We need a distance piece for a rack that holds 100 test tubes. It keeps the top plate 12 mm above the middle plate and ties the two together. Both plates are 5 mm acrylic with a 3.6 mm hole on the piece's axis. The bolt from below also clamps the rack's floor, so it arrives through the middle plate; the top plate must come off by itself from above.

The nearest tube holes begin 9.4 mm from the axis and the plates' edges lie 9 mm from it. Loads are only the tubes' sideways lean and the clamping. Saline drips on the rack and it is washed often. Nine go in each rack, 1,800 a year.

The post sets a 12 mm gap and must accept a bolt from each end. The 3.6 holes suit M3, so one M3 thread runs right through. Bolts that enter 5 mm from each end still stay 2 mm apart, and the top plate can be removed while the lower bolt holds.

At 1,800 a year this is bar work: turn, drill, tap and part off. 303 stainless cuts freely and stands washing, though saline should be rinsed off.

The outside is 8 mm. Inside the chamfer that gives a ring 1.9 mm wide around each plate's hole to spread the clamping on the acrylic, and leaves 5 mm to the nearest plate edge. Both ends have 0.3 mm chamfers so that no burr marks the plates. The post is the same at both ends, so it cannot be fitted upside down. It can be mistaken for the spacers between the rack's floor and the middle plate, which are also 8 mm by 12 mm but have a plain 3.4 mm hole: look for the thread before fitting, as a spacer in the post's place holds no bolt.

The part in CadQuery (millimetres):

```python
"""Rack post."""

import cadquery as cq

POST_D = 8
POST_H = 12
POST_EDGE = 0.3

post = (
    cq.Workplane("XY")
    .circle(POST_D / 2)
    .extrude(POST_H)
    .edges("%CIRCLE")
    .chamfer(POST_EDGE)
    .faces(">Z")
    .workplane()
    .hole(3)
)

result = post
```
